We need 300 a year of a pin that hangs under a robot's turret and ends its turning travel by running into a swinging steel arm.

Take the turret's seat as datum, facing down: a 30 mm spot face with a reamed 24 mm hole, 31 mm deep. The arm is 20 mm thick and lies between 28 and 48 mm below the seat. A fixed roof lies 76 mm below it. The hole's centre runs at 195 mm radius, and a fixed wall starts at 212 mm.

With the drive stalled, the arm pushes sideways with 8 kN. In a crash the force climbs to about 28 kN, where the arm folds. The pin must not break off before that. It works in the open, in a dusty shop with splashes.

The pin is a short cantilever, loaded 38 mm below its seat. It is turned from 42CrMo4, because the crash load asks for a strong steel that still yields before it breaks.

The shank is 24 mm, 30 mm long, and ground 0.03 mm oversize for a press fit. Below the seat the pin grows to 26 mm, which gives a shoulder to press against. It hangs down 64 mm, so it covers the arm's full thickness with 16 mm to spare and stays 12 mm clear of the roof. Both ends have 1 mm chamfers, and zinc plating keeps off rust. The shank is capped while the pin is plated, and stays bare: 8 µm of zinc would add 0.016 mm to its diameter and make the press fit half as tight again.

The weakest section is the shank at the seat, 1,357 mm³. A stall gives 8 kN × 38 mm = 304 N m, or 224 MPa. At 28 kN it is 784 MPa, about the yield point of this steel if the bar is bought quenched and tempered. The surface may just yield, but a round section bears 1.7 times that moment before it gives way. After a crash the pin should be checked for straightness.

The model, in CadQuery:

```python
"""Turn stop pin. The turret's seat is z = 0 and z points down, so the shank lies at negative z."""

import cadquery as cq

PRESS = 0.03
TURN_PIN_SHANK = 24

shank = cq.Workplane("XY").circle((TURN_PIN_SHANK + PRESS) / 2).extrude(-30)
head = cq.Workplane("XY").circle(26 / 2).extrude(64)

result = shank.union(head).faces("<Z or >Z").edges().chamfer(1)
```
